A thin copper capillary feeds refrigerant into a much wider evaporator leg. Design the piece that closes the gap between them.

Take the lower end of the leg as datum. The leg is 304 tube, vertical and open downward, 7.94 mm outside and 6.44 mm bore. The capillary is 1.8 mm outside. It comes up from below on the same axis and ends 12 mm above the datum; its tip must stand clear of your part, so that filler can't reach it.

Both joints are brazed with silver alloy, from below, after the parts have been put together by hand. They must be tight at 25 bar. In use the joint runs colder than the bath, which goes down to -20 °C. A foam sleeve of 8 mm bore is then closed round the leg and the joint, down to 4 mm below the datum.

One per bath, 1,500 a year.

The piece has two brazed fits, and the rest of its shape serves assembly. I turn it from copper, which takes silver alloy well and matches the capillary.

- **Spigot:** 6.34 mm in the 6.44 mm leg, so 0.05 mm a side for filler. It goes 8 mm in, which leaves the capillary's tip 4 mm above it.
- **Strength:** 25 bar pushes it out with 2.5 MPa × 32.6 mm² = 81 N. Over π × 6.34 × 7.6 = 151 mm² of joint that is 0.5 MPa, very little for a brazed joint.
- **Head:** 7.6 mm across and 4 mm high. Its shoulder stops against the end of the leg, which sets the depth. It can't hold the piece up there: a plain spigot has 0.1 mm of play and the leg opens downward, so the piece would drop out before it is brazed. Three centre-punch marks round the middle of the spigot therefore raise burrs to 6.5 mm across, 0.06 mm more than the leg's bore, which they grip when the piece is pushed in. Filler runs up between them. The head is narrower than the leg and ends level with the foam, so the sleeve covers it without a bulge.
- **Bore:** 1.9 mm, again 0.05 mm a side round the capillary. A 1 mm countersink at the bottom guides the thin tube in.

The model, in build123d:

```python
"""Reducer."""

from build123d import *

REDUCER_HEAD, SOCKET = 4, 8


def turned(*profile):
    """A profile of (radius, z) revolved about z."""
    with BuildPart() as piece:
        with BuildSketch(Plane.XZ):
            Polygon(*profile, align=None)
        revolve(axis=Axis.Z)
    return piece.part


REDUCER_PROFILE = [(3.8, -REDUCER_HEAD), (3.8, 0), (3.17, 0), (3.17, SOCKET - 0.4), (2.77, SOCKET)]
REDUCER_BORE, REDUCER_LEAD = 1.9, 1
GRIP_D, BURR_R = 6.5, 0.5  # three punch marks grip the leg's bore; only their burrs are drawn, as domes

r = REDUCER_BORE / 2

with BuildPart() as reducer:
    add(turned((r, REDUCER_LEAD - REDUCER_HEAD), (r + REDUCER_LEAD, -REDUCER_HEAD), *REDUCER_PROFILE, (r, SOCKET)))
    with Locations((0, 0, SOCKET / 2)), PolarLocations(GRIP_D / 2 - BURR_R, 3, 60, rotate=False):
        Sphere(BURR_R)

result = reducer.part
```
